On a gantry's cross axis, two fixed stops end the carriage's travel. This part sits behind the carriage plate and brings the rubber buffers and limit switches to them.

Datum: the plate's middle and back face; y runs back toward the beam, and z is zero at the plate's two M5 clearance holes, x = ±55. The plate ends at x = ±68 and the beam's face is at y = 28. Rail blocks leave z = -54 to 32 free.

The stops fill y = 7 to 28 and z = -41 to 19. Their faces meet the carriage at x = -108 at the left end of travel and x = 125 at the right. Buffers: 15 x 15 with an M4 stud. Switches: 8 x 8 x 40, two M3 screws 4 and 12 from the back end. They must pass 1 mm in front of the stops at z = -11, with their tips 8 ahead of the buffers.

Stall force 360 N. 200 a year.

The stops' positions less a 15 mm buffer put the bar's ends at x = -93 and 110. It is therefore longer on the right.

It is a piece of 6061 flat bar 40 x 25, milled to 23 thick and left 40 high, which clears the beam by 5 mm. The buffers screw into the ends at y = 15. Their 15 mm diameter then lies wholly on the stop's face, and level with the fixing screws, so an impact doesn't roll the bar. The 360 N acts 15 mm off the plate: 5.4 N m, or about 50 N on screws 110 apart.

Each switch has to pass in front of its stop. From x = ±70 outward I mill the front back by 6, and the switch lies on that step, 1 mm clear of the stop's face at y = 7. The steps begin 2 mm outside the plate's edges, so the switches miss the plate. The bar is sawn, then milled to thickness, stepped and drilled on the mill; the end threads are cut in a jig.

CAD program (CadQuery, mm):

```python
"""Buffer bar."""

import cadquery as cq

PITCH = {3: 0.5, 4: 0.7, 5: 0.8, 6: 1.0, 8: 1.25, 12: 1.75, 16: 2.0}
TAP_DRILL = {3: 2.5, 4: 3.3, 5: 4.2, 6: 5.0, 8: 6.8, 12: 10.2, 16: 14.0}
PROFILE_H = 160
X_RAIL = dict(top=28)
STOP_T = 21
SENSOR_L = 40
SENSOR_HOLES = (4, 12)
SENSOR_GAP = 1
BEAM_LOW = 1030
BEAM_Z = BEAM_LOW + PROFILE_H / 2
CARRIAGE_HALF = 68
BAR_FROM, BAR_TO, BAR_T, BAR_LOW, BAR_H, BAR_SCREWS, BAR_STUD = -93, 110, 23, 1101, 40, (-55, 55), 15  # buffer bar
BAR_STEP, BAR_STEP_FROM, X_SENSOR_OUT = X_RAIL["top"] - STOP_T - SENSOR_GAP, CARRIAGE_HALF + 2, 23  # the switches lie in a step at each end


def tapped(m, plane, origin, points, depth):
    """Tapped holes, with their tap drill, that go into the part from a face."""
    face = cq.Workplane(plane, origin=origin).pushPoints(points)
    thread = face.circle(m / 2).extrude(-depth)
    face = cq.Workplane(plane, origin=origin).pushPoints(points)
    drill = face.circle(TAP_DRILL[m] / 2).extrude(-(depth + 2.5 * PITCH[m]))
    return thread.union(drill)


BAR_Z = BAR_LOW + BAR_H / 2
X_SENSORS = ((BAR_FROM - X_SENSOR_OUT + SENSOR_L, -1), (BAR_TO + X_SENSOR_OUT - SENSOR_L, 1))  # back end, and the way that it points


def make_buffer_bar():
    sensor_screws = [(x + way * h, BEAM_Z - BAR_Z) for x, way in X_SENSORS for h in SENSOR_HOLES]
    return (
        cq.Workplane("XY")
        .polyline([
            (-BAR_STEP_FROM, 0),
            (BAR_STEP_FROM, 0),
            (BAR_STEP_FROM, BAR_STEP),
            (BAR_TO, BAR_STEP),
            (BAR_TO, BAR_T),
            (BAR_FROM, BAR_T),
            (BAR_FROM, BAR_STEP),
            (-BAR_STEP_FROM, BAR_STEP),
        ])
        .close()
        .extrude(BAR_H / 2, both=True)
        .cut(tapped(5, "XZ", (0, 0, 0), [(x, 0) for x in BAR_SCREWS], 15))
        .cut(tapped(3, "XZ", (0, BAR_STEP, 0), sensor_screws, 9))
        .cut(tapped(4, "ZY", (BAR_FROM, BAR_STUD, 0), [(0, 0)], 11))
        .cut(tapped(4, "YZ", (BAR_TO, BAR_STUD, 0), [(0, 0)], 11))
    )


result = make_buffer_bar()
```
